- Carries the pan that collects sludge beside a wire saw's coolant tank, and lets it slide back to a side door.
- Datum: floor, machine middle, front of the splash wall (front is minus y).
- Pan: a GN 1/4 container to EN 631, 162 x 265 mm at the rim, 146 x 249 at the body, 200 deep; about 25 kg when full. It stands at x = 455, y = -805, long side along y.
- Side door: opening from y = -733 to -127, lower edge at z = 200.
- Supports: two sheet sills with tops at z = 150, one along the side from x = 553 outward, one along the front up to y = -933.
- Tank fittings beside it reach x = 372.
- Wet sludge may spill.
- 40 a year.

For the pan to come out at the door, it must slide back by 205 mm, so the shelf is 480 mm long, from y = -948 to -468. At the rear end the whole pan lies within the door's opening. It is then lifted 47 mm over the door's lower edge.

The shelf is an angle of 3 mm DC01, bent once, painted, and welded to both sills. The flat is 214 mm wide. A 25 mm lip turns up along the inner edge and guides the pan's body with 3 mm of play. It ends 4 mm short of the tank's fittings.

The inner edge hangs free. A full pan, 98 mm from the side sill, bends the flat with 245 x 98 = 24,000 N mm. Even if only the 249 mm under the pan's body works, that is 24,000/(249 x 3²/6) = 64 MPa.

The model, in FreeCAD:

```python
"""Sludge shelf, drawn upside down: the lip points to -z, and in the machine it turns up.

The origin is the inner edge's middle on the flat's underside: x = 376, y = -708, z = 150 in the machine.
Here x runs along the machine's y, and y along its x.
"""

import math

import FreeCAD as App
import Part
from FreeCAD import Vector

SKIRT_X = 600
SLUDGE_SHELF = (376, -708, 480)

half = SLUDGE_SHELF[2] / 2
flange = SKIRT_X - 10 - SLUDGE_SHELF[0]
web = 25
t = 3

# Section of bent sheet. The bend has an inner radius of t.
centre = Vector(-half, 2 * t, -2 * t)
middle = Vector(0, -math.sqrt(0.5), math.sqrt(0.5))

outer_bend = Part.Arc(Vector(-half, 2 * t, 0), centre + middle * (2 * t), Vector(-half, 0, -2 * t))
inner_bend = Part.Arc(Vector(-half, t, -2 * t), centre + middle * t, Vector(-half, 2 * t, -t))

web_end = Part.makePolygon([
    Vector(-half, 0, -2 * t),
    Vector(-half, 0, -web),
    Vector(-half, t, -web),
    Vector(-half, t, -2 * t),
])
flange_end = Part.makePolygon([
    Vector(-half, 2 * t, -t),
    Vector(-half, flange, -t),
    Vector(-half, flange, 0),
    Vector(-half, 2 * t, 0),
])

section = Part.Wire([outer_bend.toShape()] + web_end.Edges + [inner_bend.toShape()] + flange_end.Edges)
bar = Part.Face(section).extrude(Vector(2 * half, 0, 0))

result = bar
Part.show(result)
```
